- Joins the plus of one AA cell to the minus of the next, at the end of a toy's battery well. Current: 0.8 A.
- Datum: the well's floor and end wall, midway between the two cells.
- Cell axes: 7.35 mm to either side, 7.15 above the floor. The plus button is 5.1 across. At the other cell a spring 5 mm across is soldered on; each cell is pressed with 6 N.
- Slot in the floor, against the end wall: 3.6 by 1.0 mm, centred 4.2 to one side. The floor is 1.4 thick, with free space behind.
- On that same side, 14.7 from the datum, a T-shaped post stands on the wall. Its stem is 1.1 wide; its head is 2.6 wide and leaves 0.6 to the wall. The next contact begins 0.75 beyond the post's middle, and the two must not touch.
- On the other side the well ends 14.85 from the datum.
- 200,000 a year.

At 200,000 a year a flat part like this comes from a blanking die. Mild steel, 0.4 mm thick and nickel plated against corrosion, is enough: between the cells it has about 0.4 milliohm, so 0.8 A loses well under a millivolt.

The plate is 27.9 mm wide. One edge ends 0.2 mm from the T-post's stem and tucks 0.55 mm under its head, so the wall and the post hold that end. It stays 1.5 mm clear of the next contact. Its height of 11 mm covers the plus button, which reaches 9.7, and the upper corners are rounded to 3 mm.

A lug 3.2 mm wide drops through the slot and is bent over behind the floor, with about 3 mm lying flat. That holds the plate down without a screw. The lug has a 1 mm hole.

The model, in OpenSCAD:

```openscad
// Bridge contact.

$fn = 96;

CELL_PITCH = 14.7;
WELL_FLOOR_T = 1.4;
CONTACT_T = 0.4;
CONTACT_W = 13.2;
CONTACT_H = 11;
CONTACT_LUG_W = 3.2;
CONTACT_LUG_L = 5;
CONTACT_BEND_R = 0.2;
CONTACT_LUG_X = 4.2;       // the lug's middle, to one side of the datum
CONTACT_HOLE = [-3.4, 1];  // the hole in the lug: place along it from the floor's upper face, and diameter

cells = 2;

lug_r = 0.3;
overlap = 1;  // of the lug into the plate

// the length that the bend takes up
bend = (CONTACT_BEND_R + CONTACT_T / 2) * PI / 2;
// from a place along the flat lug to its height once bent
bent = WELL_FLOOR_T + bend - CONTACT_BEND_R;

function arc(r, from, to, steps = 24) = [
    for (i = [0 : steps])
        let (t = from + (to - from) * i / steps)
            [-WELL_FLOOR_T + r * cos(t), -CONTACT_BEND_R + r * sin(t)]
];

// A plate across the cells' ends.
module contact_outline(cells) {
    half = (CONTACT_W + (cells - 1) * CELL_PITCH) / 2;
    hull()
        for (side = [-1, 1]) {
            translate([side * (half - 0.3), 0.3]) circle(0.3);
            translate([side * (half - 3), CONTACT_H - 3]) circle(3);
        }
}

// The lug from the side: past the well's floor, then bent over behind it.
module lug_section() {
    outer = CONTACT_BEND_R + CONTACT_T;
    polygon(concat(
        [[overlap, 0], [overlap, CONTACT_T]],
        arc(outer, 90, 180),
        [[-WELL_FLOOR_T - outer, -CONTACT_LUG_L],
         [-WELL_FLOOR_T - CONTACT_BEND_R, -CONTACT_LUG_L]],
        arc(CONTACT_BEND_R, 180, 90)
    ));
}

// The bent lug from behind, with its rounded end and its hole.
module lug_face() {
    difference() {
        translate([CONTACT_LUG_X - CONTACT_LUG_W / 2, bent - CONTACT_LUG_L])
            offset(r = lug_r) offset(delta = -lug_r)
                square([CONTACT_LUG_W, CONTACT_LUG_L]);
        translate([CONTACT_LUG_X, bent + CONTACT_HOLE[0]])
            circle(d = CONTACT_HOLE[1]);
    }
}

module lug() {
    intersection() {
        translate([CONTACT_LUG_X - CONTACT_LUG_W, 0, 0])
            rotate([90, 0, 90])
                linear_extrude(2 * CONTACT_LUG_W) lug_section();
        rotate([90, 0, 0])
            linear_extrude(2 * CONTACT_LUG_L, center = true) lug_face();
    }
}

union() {
    linear_extrude(CONTACT_T) contact_outline(cells);
    lug();
}
```
